Second side plate of a toy clockwork, fitted last over all its shafts. Positions are (y, z) in mm, y from the bush's axis and z from the floor's top face; x counts from the floor's midline. The plate's inner face is at x = 8.9.

- Shafts: 2.0 at (0, 7.5); 1.0 at (−8.8, 7.5) and (−13.8, 16.16); bush 5.2 at (0, 19.5).
- Spring anchor: 2.0 at (0, 34.5), pulling with up to 16 N.
- Hip pillar: 4.9 square at (0, 44.5); it must not turn.
- The opposite plate reaches across with four tangs, 3 wide and 0.6 thick. Their inner faces are at y = −18.1 and 14.1, at z = 11 and 26.
- The floor, 0.4 thick, has openings 3.24 wide at y = −12 and 8.
- Cranks turn outside from x = 9.65.
- Torso walls: y = −22 and 18.2.
- The train is oiled after closing.
- 20,000 a year.

The cranks leave 0.75 mm, so the plate is 0.6 mm DC01 steel, zinc plated. The anchor's 16 N bears on 2 × 0.6 mm, about 13 MPa.

Gear centres depend on where the holes lie, so a compound die makes holes, slots and outline in one stroke. Each shaft's hole is 0.1 mm larger than the shaft. The pillar's hole is a 5.0 mm square.

The plate runs from y = −19.9 to 15.9, which leaves about 1.1 mm of steel outside the slots for the tangs. Above z = 33 it narrows to a neck that carries the hip pillar. It stays flat, so it can be lowered straight over the shafts. The tangs fold down on its outer face, and its own two tabs go through the floor.

Two openings of 10 and 8 mm let oil reach the train once the motor is closed.

CAD program (FreeCAD, mm):

```python
"""Motor cover."""

import math
import FreeCAD as App
import Part
from FreeCAD import Vector

stout = 0.4  # lacquered sheet of the floor
fold_r = 0.15  # inside radius of tabs folded by hand
tab_w, tab_lap = 3, 1.6  # a tab's width, and how far it lies on what it holds
slot_play = 0.12  # each side of a tab
shoulder_z = 101.5
arbor_z = 76.5
torso_z = 57
pillar_square = 4.9
run_play = 0.1
module = 0.4
main_teeth, second_teeth, pinion_teeth = 50, 34, 10
frame_t = 0.6
frame_x = 9.5
frame_front, frame_rear, frame_h, frame_eye_r = -17.5, 13.5, 33, 4.3
bridge_z = (11, 26)
frame_tab_y = (-12, 8)
cover_rim = 2.4
oil_holes = ((-9.5, 26, 10), (8.5, 8, 8))  # in the cover: y, z and diameter
bush_journal_d = 5.2
anchor_pivot_d = 2
anchor_rise = 15
crank_d = 2
pivot_d = 1
pallet_reach = 10
pallet_bearing = 120
inner_x = frame_x - frame_t
crank_z = arbor_z - module * (main_teeth + pinion_teeth) / 2
anchor_z = arbor_z + anchor_rise
escape_y = -module * (second_teeth + pinion_teeth) / 2
pallet_y = escape_y + pallet_reach * math.cos(math.radians(pallet_bearing))
pallet_z = crank_z + pallet_reach * math.sin(math.radians(pallet_bearing))


def rounded(points, radii):
    """A polygon in y and z with a radius at each corner; 0 leaves it sharp."""
    corners = [Vector(inner_x, y, z) for y, z in points]
    radii = radii if isinstance(radii, (list, tuple)) else [radii] * len(points)
    arcs = []
    for i, (p, r) in enumerate(zip(corners, radii)):
        u = (corners[i - 1] - p).normalize()
        v = (corners[(i + 1) % len(corners)] - p).normalize()
        half = u.getAngle(v) / 2
        reach = r / math.tan(half)
        middle = p + (u + v).normalize() * (r / math.sin(half) - r)
        arcs.append((p + u * reach, middle, p + v * reach, r))
    edges = []
    for i, (start, middle, end, r) in enumerate(arcs):
        if r:
            edges.append(Part.Arc(start, middle, end).toShape())
        edges.append(Part.LineSegment(end, arcs[(i + 1) % len(arcs)][0]).toShape())
    return Part.Face(Part.Wire(edges))


def tab(y):
    """A tab that passes through the floor and is folded down on its far face."""
    straight = stout - fold_r
    outer_r = fold_r + frame_t
    hinge_x, hinge_z = inner_x - fold_r, -straight
    end_x = hinge_x - tab_lap
    c = math.sqrt(0.5)

    def at(x, z):
        return Vector(x, y - tab_w / 2, z)

    def line(a, b):
        return Part.LineSegment(a, b).toShape()

    def bend(r):
        return Part.Arc(at(hinge_x + r, hinge_z), at(hinge_x + r * c, hinge_z - r * c), at(hinge_x, hinge_z - r)).toShape()

    section = Part.Wire([
        line(at(inner_x, 0), at(inner_x, hinge_z)),
        bend(fold_r),
        line(at(hinge_x, hinge_z - fold_r), at(end_x, hinge_z - fold_r)),
        line(at(end_x, hinge_z - fold_r), at(end_x, hinge_z - outer_r)),
        line(at(end_x, hinge_z - outer_r), at(hinge_x, hinge_z - outer_r)),
        bend(outer_r),
        line(at(frame_x, hinge_z), at(frame_x, 0)),
        line(at(frame_x, 0), at(inner_x, 0)),
    ])
    bent = Part.Face(section).extrude(Vector(0, tab_w, 0))
    far_corners = [e for e in bent.Edges
                   if abs(e.CenterOfMass.x - end_x) < 1e-4 and e.BoundBox.YLength < 0.01]
    return bent.makeFillet(0.7, far_corners)


def slot(y, z):
    """The opening for the tab with its middle at y and z."""
    width, height = frame_t + 2 * slot_play, tab_w + 2 * slot_play
    return Part.makeBox(frame_t + 2, width, height, Vector(inner_x - 1, y - width / 2, z - height / 2))


def hole(y, z, d):
    return Part.makeCylinder(d / 2, frame_t + 2, Vector(inner_x - 1, y, z), Vector(1, 0, 0))


def frame_side(rim):
    """A side of the frame, from the floor; `rim` widens it at both ends."""
    front, rear, top = frame_front - rim, frame_rear + rim, shoulder_z - torso_z + frame_eye_r
    corner = 1.5 if rim else 0
    side = rounded([(front, 0), (rear, 0), (rear, frame_h), (frame_eye_r + 3, frame_h), (frame_eye_r, top), (-frame_eye_r, top), (-frame_eye_r - 3, frame_h), (front, frame_h)],
                   [corner, corner, 1, 2, 3, 3, 2, 1]).extrude(Vector(frame_t, 0, 0))
    a, z = (pillar_square + run_play) / 2, shoulder_z - torso_z
    square = rounded([(-a, z - a), (a, z - a), (a, z + a), (-a, z + a)], 0.3).extrude(Vector(frame_t, 0, 0))
    pivots = [hole(y, z - torso_z, d + run_play)
              for y, z, d in ((0, anchor_z, anchor_pivot_d), (0, crank_z, crank_d), (escape_y, crank_z, pivot_d), (pallet_y, pallet_z, pivot_d))]
    return side.cut([square] + pivots)


cover = frame_side(cover_rim)
openings = [hole(0, arbor_z - torso_z, bush_journal_d + run_play)]
openings += [hole(y, z, d) for y, z, d in oil_holes]
openings += [slot(y + s * 1.5 * frame_t, z) for y, s in ((frame_front, -1), (frame_rear, 1)) for z in bridge_z]
cover = cover.cut(openings)
cover = cover.fuse([tab(y) for y in frame_tab_y]).removeSplitter()

result = cover
Part.show(result)
```
